This piece closes the fan end of a motor and holds the rear bearing. Measure rearward from the shell's end.

- Shell: bore 161.4 mm, 6 mm deep; outside 165 mm.
- Bearing 17 × 40 × 12 mm, from 8 to 20 mm; it must slide. A 70 N wave washer behind it works at 1.9 mm height. The shaft behind is 16.8 mm.
- Four M5 bolts on a 149.2 mm circle at 45°; heads seat at 27 mm.
- Fan disc, 72 mm radius, starts at 34 mm.
- Fan cover: inside radius 88.5 mm, flattened to 86.5 mm underneath, from 1 mm rearward. Its three M4 × 8 screws sit at 0° and 120° (16.5 mm) and 240° (11 mm), clockwise from the top as seen from the fan end. Cooling air must pass forward between cover and rim.

About 160 N radial load. Splash and dust outside. Yearly need: 20,000.

The rim must hold the cover and still let air through, which makes a shape for die casting; A380 also machines cleanly for the fits.

Spigot, cover lugs and bearing pocket are turned in one chucking, so all three share an axis. The pocket is 40.02 mm across, free enough for the ring to slide, and its floor leaves the 1.9 mm that the spring needs.

Three lugs reach 88.4 mm radius, 0.1 mm inside the cover, with a 30° lead-in. Their M4 holes are blind, so the motor stays shut. Between the lugs, nine ribs of 86 mm radius guide the air and clear the cover's flat by 0.5 mm.

The web is only 3.5 mm thick, so eight ribs stiffen it inside and the metal under each bolt head is 8 mm thick. The shaft hole is 17.6 mm, a 0.4 mm gap all round.

CAD program (CadQuery, mm):

```python
"""Rear shield. z = 0 is the motor's front face and z points forward, so the shell's end lies at z = -232; x points up."""

import cadquery as cq
from math import atan2, cos, degrees, hypot, radians, sin, tan

BOLT_R, BOLT_ANGLES = 149.225 / 2, (45, 135, 225, 315)
SHELL_R = 82.5
SHELL_REAR = -232
SEAT_R, SPIGOT_R, SPIGOT_LONG = 80.5, 80.7, 5  # spigot js6 in the shell's H7 bore, drawn home by the bolts
STOCK = 0.6
WALL = 4
CAST_RADIUS = 0.8
BLEND = 0.5
CHAMFER = 0.5
REAR_BEARING, REAR_BEARING_Z, REAR_HUB_END = (17, 40, 12), -252, -237  # 6203
SHAFT_GAP = 0.3
POCKET_PLAY = 0.02
RIM_RIBS, RIM_RIB_R, LUG_WIDE = 12, 86, 11
REAR_FACE, RIM_RIB_LONG, LUG_WAIST, LUG_THREAD_DEEP, BOLT_SEAT_THICK = -259, 22, 8.6, 7.5, 8
LUG_PLAY, LUG_LEAD = 0.1, 2  # room for the cover, and its 30 degree lead-in
BOLT_HOLE = 5.5
WAVE_HIGH = 1.9
COVER_R = 90
COVER_SHEET = 1.5
COVER_SCREWS = ((0, -248.5), (120, -248.5), (240, -243))  # the one at 240 degrees is staggered, so that the cover fits one way only
LUG_R = COVER_R - COVER_SHEET - LUG_PLAY
SCREW_D = 4
SCREW_PITCH = 0.7


def polar(r, angle):
    return r * cos(radians(angle)), r * sin(radians(angle))


def radial(r, angle, z):
    """A place on the cylinder of radius r: its z points outward, its x along the motor."""
    return cq.Plane(origin=(*polar(r, angle), z), xDir=(0, 0, 1), normal=(*polar(1, angle), 0)).location


def facing_rear(z):
    return cq.Plane(origin=(0, 0, z), xDir=(1, 0, 0), normal=(0, 0, -1))


def turned(points, radius=0):
    """A solid of revolution through (r, z) points, its corners rounded if a radius is given."""
    section = cq.Sketch().polygon([*points, points[0]])
    if radius:
        section = section.vertices("not <X").fillet(radius).reset()
    return cq.Workplane("XZ").placeSketch(section).revolve()


def ring(inner, outer, z0, z1, radius=0):
    return turned([(inner, z0), (outer, z0), (outer, z1), (inner, z1)], radius)


def pocket(bearing):
    return (bearing[1] + POCKET_PLAY) / 2


def spigot_cut(z, way):
    """What the lathe takes off a shield's rim: a shoulder at z and a chamfered spigot that points that way."""
    end = z + way * SPIGOT_LONG
    return turned([(95, z), (SPIGOT_R, z), (SPIGOT_R, end - way * CHAMFER), (SPIGOT_R - CHAMFER, end), (76, end), (76, end + way), (95, end + way)])


def blind_hole(thread, deep, pitch):
    """A tapped hole down from z = 0: its thread, the drilled run-out and the drill's point."""
    core, drilled = (thread - pitch) / 2, deep + 2 * pitch
    return turned([(0, 1), (thread / 2, 1), (thread / 2, -deep), (core, -deep), (core, -drilled), (0, -drilled - core * tan(radians(20)))])


def rear_casting():
    """As die-cast: air guide ribs and three cover lugs round the rim, the shaft hole still shut."""
    joint, end, hub_end = SHELL_REAR + STOCK, SHELL_REAR + SPIGOT_LONG + STOCK, REAR_HUB_END + STOCK
    web, seat, bore = REAR_FACE + 3.5, REAR_BEARING_Z - WAVE_HIGH + STOCK, pocket(REAR_BEARING) - 0.3
    casting = turned([(0, REAR_FACE), (SHELL_R - 0.2, REAR_FACE), (SHELL_R + 0.4, joint), (SPIGOT_R + STOCK, joint), (SPIGOT_R + 0.4, end),
                      (SHELL_R - WALL, end), (SHELL_R - WALL - 0.7, web), (bore + 5.2, web), (bore + 4.5, hub_end), (bore, hub_end),
                      (bore - 0.5, seat), (bore - 3.7, seat), (bore - 3.9, web), (0, web)], CAST_RADIUS)

    # stiffening ribs
    ribs = (
        cq.Workplane("XY", origin=(0, 0, web - 1))
        .polarArray((bore + 2 + SEAT_R - 1) / 2, 22.5, 360, 8)
        .rect(SEAT_R - 1 - bore - 2, 3.5)
        .extrude(10, taper=3)
    )

    def joins_rib(edge):
        """Whether an edge runs where a stiffening rib meets the floor, the hub or the rim."""
        c = edge.Center()
        r, off = hypot(c.x, c.y), degrees(atan2(c.y, c.x)) % 45 - 22.5
        along_top = edge.geomType() == "LINE" and c.z > web + 1
        return r > bore and abs(r * sin(radians(off))) < 2 and not along_top

    casting = casting.union(ribs).edges().filter(joins_rib).fillet(BLEND)

    lugs = len(COVER_SCREWS), LUG_R + STOCK
    for count, reach, wide, long in ((RIM_RIBS, RIM_RIB_R, WALL, RIM_RIB_LONG), (*lugs, LUG_WIDE, WALL), (*lugs, LUG_WAIST, RIM_RIB_LONG)):
        casting = casting.union(
            cq.Workplane(facing_rear(joint))
            .polarArray((SEAT_R + reach) / 2, 0, 360, count)
            .rect(reach - SEAT_R - 2 * 1.2, wide - 2 * 1.2)
            .offset2D(1.2)
            .extrude(long, taper=1)
        )

    # bosses under the bolt heads
    casting = casting.union(
        cq.Workplane("XY", origin=(0, 0, REAR_FACE + 1))
        .polarArray(BOLT_R + 0.5, BOLT_ANGLES[0], 360, 4)
        .slot2D(1 + 2 * BOLT_HOLE, 2 * BOLT_HOLE)
        .extrude(BOLT_SEAT_THICK - 1, taper=3)
    )

    lead, run = joint - RIM_RIB_LONG + LUG_LEAD, 1.5 * LUG_LEAD
    rise = run * tan(radians(30))
    return casting.cut(turned([(LUG_R - rise, lead - run), (95, lead - run), (LUG_R + rise, lead + run)]))  # the cover's lead-in


bore, hole, seat = pocket(REAR_BEARING), REAR_BEARING[0] / 2 + SHAFT_GAP, REAR_BEARING_Z - WAVE_HIGH
shield = (
    rear_casting()
    .cut(spigot_cut(SHELL_REAR, 1))
    .cut(ring(LUG_R, 95, REAR_FACE, SHELL_REAR))
    .cut(turned([(0, REAR_FACE), (hole, REAR_FACE), (hole, seat), (bore, seat), (bore, REAR_HUB_END - CHAMFER), (bore + CHAMFER, REAR_HUB_END),
                 (40, REAR_HUB_END), (40, SHELL_REAR), (0, SHELL_REAR)]))
)
shield = shield.cut(
    cq.Workplane("XY", origin=(0, 0, REAR_FACE))
    .pushPoints([polar(BOLT_R, a) for a in BOLT_ANGLES])
    .circle(BOLT_HOLE / 2)
    .extrude(BOLT_SEAT_THICK + 1)
)
for a, z in COVER_SCREWS:
    screw_hole = blind_hole(SCREW_D, LUG_THREAD_DEEP, SCREW_PITCH)  # blind, so that the motor stays shut
    shield = shield.cut(cq.Workplane(obj=screw_hole.val().moved(radial(LUG_R, a, z))))

result = shield
```
